This piece is the load-bearing surface of a folding ironing board, under a padded cover. Datum: heel end x = 0, centreline y = 0, depth measured down from the finished top face.

- Finished outline 1,100 x 320 mm: heel corners R30, sides straight to x = 473, half-widths 154 at x = 610, 137 at 746, 106 at 892 and 57 at 1,060, then a nose of R60.
- Cover and padding take 5.5 mm on face and sides. The padding ends 29.6 mm down; below it only 0.5 mm of cloth runs on, to 35 mm, and turns under.
- Cross ribs support it every 110 mm from x = 32 to 1,022. They are 16 mm wide, except one of 46 mm at x = 472.
- An 8 mm axle is fed in from the +y side at x = 57, 34 mm down.
- Steam must pass through. Hands grip the edge.
- A push of 250 N on the middle.
- 100,000 a year.

The piece has to be thin, open to steam and safe at the rim, so I press a pan from 0.46 mm DC01 cold-rolled steel and powder coat it.

- **Slots:** 99 of 64 x 11 mm, lengthwise between the ribs. They leave 46 mm of whole sheet over each rib and 12 mm strips that span only from rib to rib. About 23% of the face is open. All are cut in the flat top.
- **Rim:** the wall drops from the face and rolls outward through 300° into a bead 4.9 mm across. The cut edge faces the wall, 0.8 mm from it, away from hands and cloth. The bead sits just below the padding and takes up nearly the same room, so the cover hangs straight.
- **Axle:** a notch 10 mm wide in the +y rim rises to 28 mm below the finished face, which lets the axle through after the rim is rolled. It also cuts through the bead. Left square, the 0.46 mm sheet edges would lie against the cloth there, where fingers can press on them. So before coating I have the notch deburred and its edges rounded to about R0.2 with an abrasive brush, the bead's cut ends included. The rounds from both faces take up 0.4 of the 0.46 mm, so almost no flat is left, and powder covers a round edge better than a sharp one.

The top edge has an outside radius of 3.5 mm.

The part in CadQuery (millimetres):

```python
"""Deck. A pan whose rim is rolled outward into a bead, so that hands and cloth meet no cut edge except at the axle's notch."""

import math
import cadquery as cq

LENGTH, WIDTH, EDGE_DEPTH = 1100, 320, 35
HEEL_R, NOSE_R = 30, 60
TAPER = [(19, 2000), (14, 1900), (9.5, 1750), (5, 1575), (0, 0)]  # from the nose: the side's angle where each arc begins, and its radius
CLOTH = 0.5
EDGE_R = 9
FELT = 5
DECK_T, BEAD_R, BEAD_TURN, NOTCH = 0.46, 2, 300, 10
VENT_L, VENT_W, VENT_PITCH = 64, 11, 23
PADDING = CLOTH + FELT
AXLE_DROP = 28  # top axles below the deck
DECK_UP = AXLE_DROP + DECK_T
TOP_UP = DECK_UP + PADDING  # the pieces of the top have z = 0 at the axles
HEM_Z = TOP_UP - EDGE_DEPTH
BEAD_Z = HEM_Z + CLOTH + DECK_T + BEAD_R
HINGE_X = 57
HAT_PITCH = 110
LOCK_X = 472


def sin(degrees):
    return math.sin(math.radians(degrees))


def cos(degrees):
    return math.cos(math.radians(degrees))


def plan(inset, z):
    """The top's outline: a round nose, arcs that widen to the straight sides, and a square heel."""
    centre, radius, start = cq.Vector(LENGTH - NOSE_R, 0), NOSE_R, 90
    knots = [cq.Vector(LENGTH - inset, 0)]  # the ends of the arcs, with their middles between
    for angle, next_radius in TAPER:
        middle = (start + angle) / 2
        outward = cq.Vector(sin(angle), cos(angle))
        knots.append(centre + cq.Vector(sin(middle), cos(middle)) * (radius - inset))
        knots.append(centre + outward * (radius - inset))
        centre, radius, start = centre + outward * (radius - next_radius), next_radius, angle
    knots = [cq.Vector(knot.x, -knot.y) for knot in reversed(knots[1:])] + knots
    side = knots[-1].y
    heel = side - (HEEL_R - inset)
    outline = (
        cq.Workplane("XY", origin=(0, 0, z))
        .moveTo(inset, 0)
        .lineTo(inset, -heel)
        .tangentArcPoint((HEEL_R, -side), relative=False)
        .lineTo(knots[0].x, -side)
    )
    for middle, end in zip(knots[1::2], knots[2::2]):
        outline = outline.threePointArc(middle, end)
    return outline.lineTo(HEEL_R, side).tangentArcPoint((inset, heel), relative=False).close()


def slab(inset, bottom):
    """The solid that lies inset inside the cover's top and sides."""
    return plan(inset, bottom).extrude(TOP_UP - inset - bottom).faces(">Z").edges().fillet(EDGE_R - inset)


def vents():
    """The middles of the steam slots, which run from rib to rib, so that the strips between them span the short way."""
    field = plan(PADDING + VENT_W, -1).extrude(2).val()
    spots = [(LOCK_X + HAT_PITCH * (bay + 0.5), VENT_PITCH * row) for bay in range(-4, 5) for row in range(-6, 7)]
    return [(x, y) for x, y in spots if field.isInside((x + (VENT_L - VENT_W) / 2, y, 0))]


def pierced(pan):
    """The drawn pan with its vents, and the notch in its far rim through which the hinge axle is fed."""
    slots = (
        cq.Workplane("XY", origin=(0, 0, DECK_UP))
        .pushPoints(vents())
        .slot2D(VENT_L, VENT_W)
        .extrude(1, both=True)
    )
    notch = (  # deburred and rounded to about R0.2 before coating, the bead's cut ends included; not drawn
        cq.Workplane("XY", origin=(HINGE_X, 0, 0))
        .box(NOTCH, WIDTH, NOTCH + 2, centered=(True, False, True))
        .edges("|Y")
        .fillet(1.5)
    )
    return pan.cut(slots).cut(notch)


def on_bead(radius, turn):
    """A point of the bead's section (x inward, y up), turned down and outward from the wall."""
    return (radius * cos(turn) - BEAD_R, -radius * sin(turn))


bead = (
    cq.Workplane("XZ", origin=(PADDING, 0, BEAD_Z))
    .moveTo(0, 0)
    .threePointArc(on_bead(BEAD_R, BEAD_TURN / 2), on_bead(BEAD_R, BEAD_TURN))
    .lineTo(*on_bead(BEAD_R + DECK_T, BEAD_TURN))
    .threePointArc(on_bead(BEAD_R + DECK_T, BEAD_TURN / 2), (DECK_T, 0))
    .close()
    .sweep(plan(PADDING, BEAD_Z))
)
pan = slab(PADDING, BEAD_Z).cut(slab(PADDING + DECK_T, BEAD_Z)).union(bead)

result = pierced(pan)
```
